Rolling the hand of a toy robot arm takes a piston that turns a pinion through 180°. You design the moving piece between water and pinion.

The cylinder's axis crosses the pinion's at right angles, 7.5 mm away. Along it, count from the pinion's axis toward the cylinder. The pinion is nylon: nine teeth of a 12-tooth gear, module 1, 20°, profile shift +0.3, 5.6 mm wide. The barrel has a 10.5 mm bore, and the piston's back must travel from 15.1 to 34.0.

A return spring, 8.2 mm inside and 9.4 outside, stands on a seat at 7.9 and presses on the piston's back with 3.4 to 9.3 N. It must never be squeezed below 7.2 mm. Behind the teeth a housing channel, whose end is the spring's seat, is 6.7 mm wide there and gives support 2.2 mm beyond the cylinder's axis; its draft brings these to 6.4 and 2.04 mm at the far end, 8.1 mm past the pinion's axis.

The rubber seal is 4.4 mm long and snaps over a button 7.65 × 1.8 mm, 1.1 mm behind its face.

Water pushes with 26 N, or 104 N if the hand is held and the lever forced. 100,000 a year.

Half a turn of a 12-tooth, module 1 pinion is 18.85 mm, which is just the travel given. Rack and piston are one acetal moulding: it slides dry in the channel and runs well on nylon, and there is no joint to work loose.

The rack has to pass through the spring. A section 6 mm wide and 4.2 mm high has its corners 3.7 mm from the axis, inside the spring's 4.1 mm. Eight tooth gaps cover the travel. Its back lies 2.0 mm from the axis, so the channel supports it with 0.2 mm of play at the spring's seat, and 0.04 mm at the far end. If moulding errors close that, the rack yields toward the pinion, where its tooth tips have 0.25 mm.

With 100 N at the tip of one tooth, 2.25 mm high and 2.4 mm thick at its root, the stress is about 40 MPa. Acetal yields near 60.

A short fin on the back meets the channel's end when 7.2 mm is left for the spring. The piston is 5.6 mm long with its seal; a skirt 0.2 mm under the bore guides it. The mould parts along the axis.

The model, in build123d:

```python
"""Roll rack. x lies on the cylinder's axis and starts beside the pinion's, with the cylinder toward -x; the teeth point toward -y; the piston is moulded on.
Drawn with the piston's back at x = -20.2, 5.1 mm from the end of its travel nearest the pinion."""

from math import atan2, copysign, cos, degrees, pi, radians, sin, sqrt, tan
from build123d import *

DRAFT = tan(radians(1))
PLAY = 0.2  # on the diameter of a running fit
BACKLASH = 0.2
ROLL_HEIGHT, ROLL = 12, -41  # the pinion's axis, on the same scale as the second figure of RACK_AT; the hand's angle as drawn, between -90 and 90
ROLL_RANGE = (-90 - ROLL, 90 - ROLL)
MODULE = 1
PISTON = 7
ROLL_PISTON = 5.6
SEAL_LENGTH = 4.4
SEAL_FACE = 1.1
SEAL_BUTTON = 1.8
SEAL_WALL = 1.6
SEAL_LIP = 0.6
SEAL_SQUEEZE = 0.11
WRIST_BORE = 10.5
RACK_AT = (37, 19.5)
RACK_WIDTH = 6
RACK_BACK = 2
RACK_TAIL = 15.8
ROLL_SEAT = 7.9
RACK_STOP = 7.2
PINION_TEETH = 12
PINION_SHIFT = 0.3


def rect(x0, y0, x1, y1, r=0):
    return [(x0, y0, r), (x1, y0, r), (x1, y1, r), (x0, y1, r)]


def outline(nodes, z=0, inset=0):
    """The lines and arcs through the nodes at height z, moved inward by inset."""
    if len(nodes) == 1:
        return [Edge.make_circle(nodes[0][2] - inset, Plane((*nodes[0][:2], z)))]
    if sum(a[0] * b[1] - b[0] * a[1] for a, b in zip(nodes, nodes[1:] + nodes[:1])) < 0:
        nodes = nodes[::-1]
    at, wrap = [complex(*n[:2]) for n in nodes], [n[2] if len(n) == 4 else 0 for n in nodes]
    ways = []
    for a, b, ra, rb in zip(at, at[1:] + at[:1], wrap, wrap[1:] + wrap[:1]):
        lean = (ra - rb) / abs(b - a)
        ways.append((b - a) / abs(b - a) * complex(sqrt(1 - lean * lean), lean))
    corners = []
    for n, p, r, u, v in zip(nodes, at, wrap, ways[-1:] + ways, ways):
        turn = atan2((v / u).imag, (v / u).real)
        if r:
            turn, centre, r = turn % copysign(2 * pi, r), p, r - inset
        else:
            r = copysign(max(n[2] - copysign(1, turn) * inset, 0.1), turn) if n[2:] and n[2] and abs(turn) > 0.01 else 0
            centre = p + u * complex(-tan(turn / 2), 1) * (r + inset)
        corners.append([Vector(q.real, q.imag, z) for q in (centre - 1j * r * u * complex(cos(turn * k), sin(turn * k)) for k in ((0, 0.5, 1) if r else (0,)))])
    edges = []
    for c, after in zip(corners, corners[1:] + corners[:1]):
        edges += [Edge.make_three_point_arc(*c)] if c[1:] else []
        edges.append(Edge.make_line(c[-1], after[0]))
    return edges


def flank(a, b):
    """The plane or cone between two edges."""
    if a.geom_type == GeomType.LINE:
        return Face(Wire.make_polygon([a @ 0, a @ 1, b @ 1, b @ 0]))
    if abs(a.arc_center.X - b.arc_center.X) + abs(a.arc_center.Y - b.arc_center.Y) > 1e-6:
        return Face.make_surface_from_curves(a, b)
    way = (a @ 0 - a.arc_center).cross(a % 0)
    return Face.revolve(Edge.make_line(a @ 0, b @ 0), degrees(a.length / a.radius), Axis(a.arc_center, (0, 0, copysign(1, way.Z))))


def lofted(nodes, levels):
    """A solid through the outline at each (z, inset)."""
    if len(nodes) == 1:
        x, y, r = nodes[0][:3]
        return Pos(x, y) * spun([(0, levels[0][0]), *((r - inset, z) for z, inset in levels), (0, levels[-1][0])])
    nodes = [n[:2] if len(n) == 3 and n[2] <= min(inset for _, inset in levels) else n for n in nodes]  # a wall swallows a smaller fillet
    rims = [outline(nodes, z, inset) for z, inset in levels]
    faces = [flank(a, b) for low, high in zip(rims, rims[1:]) for a, b in zip(low, high)]
    return Solid(Shell([Face(Wire(rims[0])), *faces, Face(Wire(rims[-1]))])).fix()


def spun(profile, axis=Axis.Z):
    """A solid of revolution through (radius, place along the axis)."""
    order = {(0, 0, 1): lambda r, s: (r, 0, s), (1, 0, 0): lambda r, s: (s, r, 0), (0, 1, 0): lambda r, s: (r, s, 0)}[tuple(axis.direction)]
    return Solid.revolve(Face(Wire.make_polygon([axis.position + order(*p) for p in profile])), 360, axis)


def along(plane, nodes, a, b):
    """The outline, drawn on a plane, pushed without draft from a to b along its normal."""
    return plane * Solid.extrude(Face(Wire(outline(nodes, a))), (0, 0, b - a))


def twin(nodes, half, edge=0, z=0):
    """A pad to both sides of the parting at z."""
    far = DRAFT * (half - edge)
    side = [*([(half - edge, far)] if edge else []), (half, far + edge)]
    add(lofted(nodes, [*((z - h, i) for h, i in side[::-1]), (z, 0), *((z + h, i) for h, i in side)]))


RACK_RATE = radians(PINION_TEETH * MODULE / 2)  # mm a degree
RACK_PISTON = ROLL_SEAT + RACK_STOP - ROLL_RANGE[0] * RACK_RATE


def seal_seat(bore):
    """The radii of the button that a seal snaps over, and of the seal's lip."""
    button = bore / 2 - min(SEAL_WALL, bore / 4) * (1 - SEAL_SQUEEZE)
    return button, button - min(SEAL_LIP, button / 3)


def button(bore, face, way=1):
    """The outline of the button and its neck, as (radius, place), inside a seal whose face lies at face and whose back lies toward way."""
    r, lip = seal_seat(bore)
    neck, front, back = min(1.6, lip - 0.1), SEAL_FACE, SEAL_FACE + SEAL_BUTTON
    return [(radius, face + way * depth) for radius, depth in ((0, front), (r - 0.3, front + 0.07), (r, front + 0.35), (r, back - 0.06), (neck, back), (neck, SEAL_LENGTH))]


def piston(bore, back, length=PISTON):
    """The button of a seal, and a skirt that guides it in the bore; its back lies at x = back, its face toward -x."""
    r, face = bore / 2 - PLAY / 2, back - length
    add(spun([*button(bore, face), (r - 0.2, face + SEAL_LENGTH + 0.08), (r, face + SEAL_LENGTH + 0.3), (r, back - 0.08), (1.2, back), (0, back)], Axis.X))


line = ROLL_HEIGHT + (PINION_TEETH / 2 + PINION_SHIFT) * MODULE - RACK_AT[1]
tip, root, lean = line - MODULE, line + 1.25 * MODULE, tan(radians(20))
half = lambda y: pi * MODULE / 4 + BACKLASH / 4 - (y - line) * lean
gaps = [-ROLL * RACK_RATE + k * pi * MODULE for k in range(-4, 4)]
teeth = [(x + s * half(y), y) for x in gaps for s, y in ((-1, tip), (-1, root), (1, root), (1, tip))]
with BuildPart() as rack:
    add(along(Plane.XY, [(-RACK_PISTON - 0.5, tip), *teeth, (RACK_TAIL, tip), (RACK_TAIL, RACK_BACK), (-RACK_PISTON - 0.5, RACK_BACK)], -RACK_WIDTH / 2, RACK_WIDTH / 2))
    twin(rect(-RACK_PISTON - 0.5, RACK_BACK - 0.5, RACK_STOP - RACK_PISTON, RACK_BACK + 1.6), 1.2)  # meets the channel before the spring is solid
    piston(WRIST_BORE, -RACK_PISTON, ROLL_PISTON)

result = rack.part
```
